At the free end of a sliding frame, one piece must tie two guide rods to two side beams and keep the rods parallel. From the frame's centre line and the piece's rear face: the 20 mm rods stand at x ±78, reach 6 mm in and have M10 threads in their ends. The beams are channels, open inward, 50 mm high with 3 mm walls; they end 18 mm forward of the rear face, and their outer corners slope from (120, 25) to (129, 10), above and below. An M5 screw comes through each slope 9 mm forward of the rear face. A 26 mm cylinder on the centre line and an M14 absorber at x 30 pass through at rod height. The cylinder's air fitting stands up from it 17 mm forward of the rear face, to above the beams, and two 6 mm air tubes pass on its other side, out to x -33. Each rod end brings up to 430 N vertically. Production is 400 a year.

I mill this piece, 25 mm thick, from 6061-T6 plate; 400 a year doesn't ask for a casting pattern, and both rod seats are bored in one clamping, which keeps the rods parallel.

Each rod sits in a 6 mm deep bore. Its M10 screw head is sunk 11 mm, leaving 8 mm of metal under it. A tongue fits inside the beams and bears only on their slopes, with 0.5 mm of air at the other walls, so the screws draw each beam onto two defined faces. A 7 mm lip covers the beam ends.

The middle is cut open at the top, 78 mm wide and down to 16 mm below centre. That clears the cylinder by 3 mm and the absorber by nearly 2. Only 9 mm would remain under this saddle at the beams' depth, so the belly hangs to 35 mm and leaves 19.

The part in CadQuery (millimetres):

```python
"""End plate. The y axis is the frame's centre line and z is up; the rear face lies at y = -582, and forward is -y."""

import cadquery as cq

SIDES = (-1, 1)
LEAD_IN = 0.5

ROD_X = 78
ROD_D = 20
ROD_Y = -588
PLATE_Y, PLATE_LIP = (-607, -582), 7
BEAM_KNEE, BEAM_OUT, BEAM_H, BEAM_FACE, BEAM_WALL = 120, 129, 25, 10, 3
BEAM_Y = PLATE_Y[0] + PLATE_LIP
BEAM_NORMAL = cq.Vector(BEAM_H - BEAM_FACE, 0, BEAM_OUT - BEAM_KNEE).normalized()  # of its upper slope
BEAM_SCREW_Y = -591
SADDLE_X, SADDLE_Z, BELLY_X, BELLY_Z = 39, -16, 50, -35

ROD_CLEAR, ROD_HEAD, ROD_SINK = 11, 17, 11  # M10, ISO 273 medium and ISO 4762
THREAD_D, THREAD_PITCH, THREAD_DEPTH = 5, 0.8, 11  # ISO metric coarse


def slope_x(z, inset):
    """Where the beam's slope, moved in by inset, stands at the height z."""
    return BEAM_KNEE + ((BEAM_H - z) * BEAM_NORMAL.z - inset) / BEAM_NORMAL.x


def slope_z(x, inset):
    return BEAM_H - ((x - BEAM_KNEE) * BEAM_NORMAL.x + inset) / BEAM_NORMAL.z


def tongue(gap, inset=BEAM_WALL):
    """The upper corners of what lies inside a beam: on its slopes, and gap clear of its other walls."""
    z, x = BEAM_H - BEAM_WALL - gap, BEAM_OUT - BEAM_WALL - gap
    return [(slope_x(z, inset), z), (x, slope_z(x, inset))]


def both_sides(half):
    """An outline from its right half."""
    return half + [(-x, z, r) for x, z, r in half[::-1]]


def shape(y, length, points):
    """A prism from y towards +y; the third number on a point is that corner's radius."""
    body = (
        cq.Workplane("XZ", origin=(0, y, 0))
        .polyline([(x, z) for x, z, r in points])
        .close()
        .extrude(-length)
    )
    for x, z, r in points:
        corner = cq.selectors.NearestToPointSelector((x, y + length / 2, z))
        body = body.edges("|Y").edges(corner).fillet(r)
    return body


def plate_section(y, length, corners):
    """The saddle leaves room for the kick cylinder and its absorber."""
    h = corners[0][1]
    half = [(SADDLE_X, SADDLE_Z, 18), (SADDLE_X, h, 6)]
    half += [(x, z, 2) for x, z in corners]
    half += [(x, -z, 2) for x, z in corners[::-1]]
    if h < BEAM_H:
        half += [(BELLY_X + 30, -h, 20), (BELLY_X + 16, -BEAM_H, 20)]
    half += [(BELLY_X, -BEAM_H, 20), (BELLY_X - 24, BELLY_Z, 30)]
    return shape(y, length, both_sides(half))


lip = plate_section(PLATE_Y[0], PLATE_LIP, [(BEAM_KNEE, BEAM_H), (BEAM_OUT, BEAM_FACE)])
plate = lip.union(plate_section(BEAM_Y, PLATE_Y[1] - BEAM_Y, tongue(0.5)))

# rod seats in the rear face, with a lead-in
plate = plate.cut(
    cq.Workplane("XZ", origin=(0, PLATE_Y[1], 0))
    .pushPoints([(s * ROD_X, 0) for s in SIDES])
    .circle(ROD_D / 2)
    .extrude(PLATE_Y[1] - ROD_Y)
)
for s in SIDES:
    lead_in = cq.Solid.makeCone(
        ROD_D / 2 + LEAD_IN,
        ROD_D / 2 - LEAD_IN,
        2 * LEAD_IN,
        cq.Vector(s * ROD_X, PLATE_Y[1], 0),
        cq.Vector(0, -1, 0),
    )
    plate = plate.cut(cq.Workplane(obj=lead_in))

# rod screws from the front
plate = (
    plate.copyWorkplane(cq.Workplane("XZ", origin=(0, PLATE_Y[0], 0)))
    .pushPoints([(s * ROD_X, 0) for s in SIDES])
    .cboreHole(ROD_CLEAR, ROD_HEAD, ROD_SINK, ROD_Y - PLATE_Y[0] + 1)
)

# threads for the beam screws, square to the slopes
thread_x = (BEAM_KNEE + BEAM_OUT) / 2 - BEAM_WALL * BEAM_NORMAL.x
thread_z = (BEAM_H + BEAM_FACE) / 2 - BEAM_WALL * BEAM_NORMAL.z
for sx in SIDES:
    for sz in SIDES:
        slope = cq.Plane(
            origin=(sx * thread_x, BEAM_SCREW_Y, sz * thread_z),
            xDir=(0, 1, 0),
            normal=(sx * BEAM_NORMAL.x, 0, sz * BEAM_NORMAL.z),
        )
        plate = plate.copyWorkplane(cq.Workplane(slope)).hole(THREAD_D, THREAD_DEPTH)
        plate = plate.copyWorkplane(cq.Workplane(slope)).hole(
            THREAD_D - THREAD_PITCH, THREAD_DEPTH + 3 * THREAD_PITCH
        )

result = plate
```
